- Job: third support of a small two-wheeled table robot. It trails behind the axle and stops the robot from falling over.
- Datum: middle of the part, x rearward, y up. The axle is at y = 4.2 and is 22.5 mm above the table. The robot, and x and y with it, leans back 12.7°, until the 2 mm thick shoe under the rear end meets the table.
- It stands in a 5 mm gap between two motor cases and is held by foam tape on both sides. A flat cable with 1.25 mm cores passes on each side.
- A spring-steel clip straddles the cases. Its rolled eyes rest on the part at x = ±12.8, y = 5. Its leaves have inner faces at x = ±10.8 from y = 7 upward; tape covers the front one up to y = 24.7. Cables cross above y = 31.
- A wear shoe goes on the rear end, with a 2.8 mm peg at x = 48.
- Load: 1.9 N upward from the table, lasting, 50 mm behind the axle. The foam must carry no lasting moment.
- Dry classroom; 100 a year.

The load is small but never goes away, so the part needs a hard seat as well as the foam. I rout it from 2 mm maple. That thickness leaves 1.5 mm on each side for tape and cable. Set on edge, 10 mm high, it sees 1.9 N x 37 mm / 33 mm³ = 2 MPa just behind the clip.

A tenon rises from the middle to y = 30. It is 19.4 mm wide, and a rounded nose at the top front brings it to 21.4, which leaves 0.1 mm to each leaf. The nose sits at y = 28, above the tape, so it meets steel. With the foot at y = 7 the arm is 21 mm, and each end bears about 3 N.

The inner corners at the tenon's foot have a 2 mm radius, which a router bit leaves anyway and which avoids a split. Both ends are full rounds, 114 mm over all. The peg hole is 3 mm.

The model, in OpenSCAD:

```openscad
// Skid. Its tenon rises between the servos: the nose bears on the clip's front leaf above the tape, and the foot on the rear leaf.

$fn = 96;

CASE_W = 20;
SKID_L = 114;
SKID_H = 10;
SKID_T = 2;
TAPE_T = 1;
TAPE_Y = CASE_W / 2;
SKID_REACH = (SKID_L - SKID_H) / 2;
PEG_X = -4;
PEG_HOLE = 3;
CLIP_GRIP = TAPE_Y + TAPE_T - 0.2;
// from the skid's middle line
TENON_TOP = 30;
TENON_R = 2;
TENON_PLAY = 0.1;
TENON_REAR = CLIP_GRIP - TENON_PLAY;
TENON_FRONT = TENON_R - TENON_REAR;
NOSE_Y = TENON_TOP - TENON_R;
eps = 0.01;

module runner() {
    hull()
        for (x = [-SKID_REACH, SKID_REACH])
            translate([x, 0]) circle(d = SKID_H);
}

module tenon() {
    translate([TENON_FRONT, 0])
        square([TENON_REAR - TENON_FRONT, NOSE_Y]);
    // the nose, and the rounded corner at the rear
    hull()
        for (x = [TENON_FRONT, TENON_REAR - TENON_R])
            translate([x, NOSE_Y]) circle(TENON_R);
}

module outline() {
    // fillets the inner corners at the tenon's root and under its nose
    offset(r = -TENON_R) offset(delta = TENON_R) {
        runner();
        tenon();
    }
}

difference() {
    linear_extrude(SKID_T) outline();
    translate([SKID_REACH + PEG_X, 0, -eps])
        cylinder(d = PEG_HOLE, h = SKID_T + 2 * eps);
}
```
